Children steer a toy robot by tilting this housing in the hand, and the sensor board inside must follow its roll and pitch within 1°. Datum is the centre of its open front, y inward, z up; room is 20 x 20 mm and 33 mm deep. The board is 16.2 mm wide, 28.4 mm long and 1.6 mm thick, with its lower face at z 2.0 and its front edge at y 3.0. A cap closes the front with a 17.0 mm square lip, 2.8 mm long, with 6 mm wide barbs above and below at y 1.35 to 2.8. Its prongs reach to y 4.8 and hold the board's front edge with 0.05 mm play a face. A block with 6.98 mm sockets, 8.4 mm deep, plugs on behind at x 5, z -5; children may add another underneath at x 5, y 18. Both let go at 10 to 30 N. The board should be visible. Yearly number: 30,000.

Sliding the board in from the front keeps the housing in one piece, a deep box of clear ABS. A core that long needs draft, so the inside narrows from 17.1 mm at the mouth to about 16.4 mm at the floor, still wider than the board.

Draft would leave a loose guide, so rails on both sides have their full thickness at the floor, where the gap is 1.7 mm. With the cap's prongs at the other end, a board of exactly 1.6 mm can roll by at most atan(0.1/16.2) = 0.35°. Boards are usually sold to ±10%, though, and one of 1.76 mm would jam in the gap. They must be ordered to 1.6 ± 0.08 mm; the thinnest can then roll by atan(0.18/16.2) = 0.64°, still within 1°. The rails begin at y 5.1, just behind the prongs.

Windows 6.4 mm wide go through the top and bottom walls for the cap's barbs. Two hollow 7 mm studs, 8 mm long, take the blocks behind and below. Four slides form the flanks, windows and lower stud.

The model, in CadQuery:

```python
"""Tilt housing. The origin lies 13 mm inward of the centre of the open front, so y here is the brief's y less 13."""

import math

import cadquery as cq

GRID = 10.0
GAP = 0.05  # every face stands this far inside the grid
HALF, THIN = GRID - GAP, GRID / 2 - GAP
EDGE = 0.3
STUD, STUD_LONG, STUD_FIT, STUD_TAPER, STUD_HOLLOW = 7.0, 8.0, 4.0, 3.5, 4.4
SHELL = 1.4  # wall of the cases
INSIDE = HALF - SHELL
CORNER = SHELL / 2  # radius of the cases' inside corners
DRAFT = 0.6
BOARD = 1.6
LONG_SEAM, LONG_STUDS = -13.0, [((5, 15, -5), "+y"), ((5, 5, -5), "-z")]
LONG_BOARD_Z = 2.0
RAIL, RAIL_IN, FORK = 1.7, 7.2, 2.0
LIP = INSIDE - GAP
LIP_LONG = 2.8
CATCH_WIDE = 6.0
CATCH_AT = 1.2
WAY = {"+y": cq.Vector(0, 1, 0), "-z": cq.Vector(0, 0, -1)}


def frustum(plane, start, long, wide, end_wide):
    """A square block that changes evenly from one width to another."""
    return (
        cq.Workplane(plane)
        .workplane(offset=start)
        .rect(wide, wide)
        .workplane(offset=long)
        .rect(end_wide, end_wide)
        .loft(ruled=True)
    )


def stud(cell, way):
    """Straight where it grips, tapered to lead in, cored from the tip."""
    root = cq.Vector(*cell) + WAY[way] * THIN
    plane = cq.Plane(origin=root, xDir=(1, 0, 0), normal=WAY[way])
    lead = STUD_LONG - STUD_FIT
    tip = STUD - 2 * lead * math.tan(math.radians(STUD_TAPER))
    core_root = STUD_HOLLOW - 2 * STUD_LONG * math.tan(math.radians(1))
    return (
        cq.Workplane(plane)
        .rect(STUD, STUD)
        .extrude(STUD_FIT)
        .union(frustum(plane, STUD_FIT, lead, STUD, tip))
        .cut(frustum(plane, 0, STUD_LONG, core_root, STUD_HOLLOW))
    )


def long_hollow():
    """The drafted hollow of the case, rounded in its corners and all round its floor."""
    room = (
        cq.Workplane("ZX", origin=(0, LONG_SEAM, 0))
        .rect(2 * INSIDE, 2 * INSIDE)
        .extrude(floor - LONG_SEAM, taper=DRAFT)
    )
    # the board's grooves run square to the floor
    grooves = room.intersect(
        cq.Workplane(origin=(0, 0, LONG_BOARD_Z + BOARD / 2)).box(2 * HALF, 4 * GRID, BOARD + RAIL)
    )
    return room.edges("not <Y").fillet(CORNER).union(grooves)


back = 2 * GRID - GAP
floor = back - SHELL

housing = (
    cq.Workplane("ZX", origin=(0, LONG_SEAM, 0))
    .rect(2 * HALF, 2 * HALF)
    .extrude(back - LONG_SEAM)
    .edges("not <Y")
    .chamfer(EDGE)
    .cut(long_hollow())
)

# the board slides in between these rails; all four start just behind the cap's prongs
tip = LONG_SEAM + LIP_LONG + FORK + EDGE
rails = (
    cq.Workplane("XZ", origin=(0, floor, LONG_BOARD_Z + BOARD / 2))
    .rarray(2 * (RAIL_IN + 1), BOARD + 2 * GAP + RAIL, 2, 2)
    .rect(2, RAIL)
    .extrude(floor - tip, taper=DRAFT)
)
housing = housing.union(rails)

# cap windows
window_long = LIP_LONG + 0.1 - CATCH_AT
window_y = LONG_SEAM + CATCH_AT + window_long / 2
window_z = (LIP - GAP + HALF) / 2
housing = housing.cut(
    cq.Workplane()
    .pushPoints([(0, window_y, -window_z), (0, window_y, window_z)])
    .box(CATCH_WIDE + 0.4, window_long, HALF - (LIP - GAP))
)

for cell, way in LONG_STUDS:
    housing = housing.union(stud(cell, way))

result = housing
```
